The roof of a small quadcopter closes its electronics bay and carries a strapped battery, 76 x 32 mm and 200 g, centred 18 mm behind the craft's centre, with a 15 mm strap passing under the roof 13 mm behind it. From that centre it is screwed with M3 to posts at 78 mm ahead (14 mm each side), 30 mm ahead and 30 mm behind (14.5 mm each side) and 81 mm behind (10.7 mm each side), and it steadies two 2 mm camera cheeks, 10.5 mm each side, by tabs 5 mm long at 52.5 mm ahead and 3 mm long at 69.5 mm. A camera mount on the four front screws pulls forward with 65 N in a crash, propeller tips pass just below and 23.5 mm from the centreline, and 250 roofs are made a year.

Eight posts already hold this plate at short intervals, and the camera mount's screws run through it into four of them, so the 65 N hardly bends it. A 2 mm sheet of phenolic laminate, routed to outline, is enough.

The propellers set the width. The plate stays within 20 mm of the centreline everywhere and is about 18 mm at the front, which leaves over 5 mm to the tips there. Under the strap it is exactly 32 mm wide, the same as the battery, so the strap runs straight down both sides and pulls the pack onto the plate.

Four windows along the middle take out weight and leave a band on each side to join the posts. The tab slots are 2.2 mm wide and 1.6 mm longer than the tabs, to clear their square ends. The upper outer edge has a 0.5 mm bevel, where hands touch it.

CAD program (CadQuery, mm):

```python
"""Top plate."""

import math
import cadquery as cq

TOP_T = 2
CHEEK_T = 2
EDGE_BREAK = 0.5
M3_CLEAR = 3.2
FRONT_POST, MID_POST, REAR_POST = (78, 14), (30, 14.5), (-81, 10.7)
CAMERA_W = 19
CHEEK_Y = (CAMERA_W + CHEEK_T) / 2
CHEEK_TABS = [(52.5, 5), (69.5, 3)]  # middle, length
TAB_SLOT_W = 2.2
TOP_OUTLINE = [(72, 0, 12), (73.5, 8.5, 2), (82.5, 10, 3.5), (82.5, 18, 3.8), (67, 18, 30), (52, 16.4, 30), (30, 19.5, 12), (18, 16, 10), (-22, 16, 6),
               (-30, 19.8, 6), (-45, 15, 20), (-68, 15, 30), (-85.5, 16, 4), (-85.5, 6.5, 3), (-78, 5, 3), (-75, 0, 4)]
TOP_WINDOWS = [[(66, 0, 2), (52, 6.5, 2), (36, 0, 2)], [(24, 0, 2), (12, 9, 2), (-2, 0, 2)],
               [(-22, 0, 2), (-36, 8, 2), (-48, 0, 2)], [(-52, 0, 2), (-63, 8, 2), (-71, 0, 2)]]


def outline(corners):
    """A closed wire from corners (x, y, radius), each rounded by a tangent arc."""
    points = [cq.Vector(x, y) for x, y, _ in corners]
    path = cq.Workplane("XY")
    for k, (here, (_, _, radius)) in enumerate(zip(points, corners)):
        back, on = (points[k - 1] - here).normalized(), (points[(k + 1) % len(points)] - here).normalized()
        half = back.getAngle(on) / 2
        reach = radius / math.tan(half)
        start, end = here + back * reach, here + on * reach
        middle = here + (back + on).normalized() * (radius * (1 / math.sin(half) - 1))
        path = path.lineTo(start.x, start.y) if k else path.moveTo(start.x, start.y)
        path = path.threePointArc((middle.x, middle.y), (end.x, end.y))
    return path.close()


def flipped(corners):
    return [(x, -y, r) for x, y, r in reversed(corners)]


def whole(half):
    """A symmetric outline from its left half."""
    return half + flipped([c for c in half if c[1]])


def pair(x, y):
    return [(x, -y), (x, y)]


SHORT_POSTS = pair(*MID_POST) + pair(-MID_POST[0], MID_POST[1]) + pair(*REAR_POST)


def tab_slots():
    """Cutters for the cheeks' tabs; their round ends lie beyond the tabs."""
    slots = cq.Workplane("XY")
    for x, length in CHEEK_TABS:
        slots = slots.pushPoints(pair(x, CHEEK_Y)).slot2D(length - 0.6 + TAB_SLOT_W, TAB_SLOT_W).extrude(TOP_T)
    return slots


plate = outline(whole(TOP_OUTLINE)).extrude(TOP_T).faces(">Z").edges().chamfer(EDGE_BREAK)
for window in TOP_WINDOWS:
    plate = plate.cut(outline(whole(window)).extrude(TOP_T))
plate = plate.cut(tab_slots())
plate = (
    plate.faces(">Z")
    .workplane(origin=(0, 0, 0))
    .pushPoints(SHORT_POSTS + pair(*FRONT_POST))
    .hole(M3_CLEAR)
)

result = plate
```
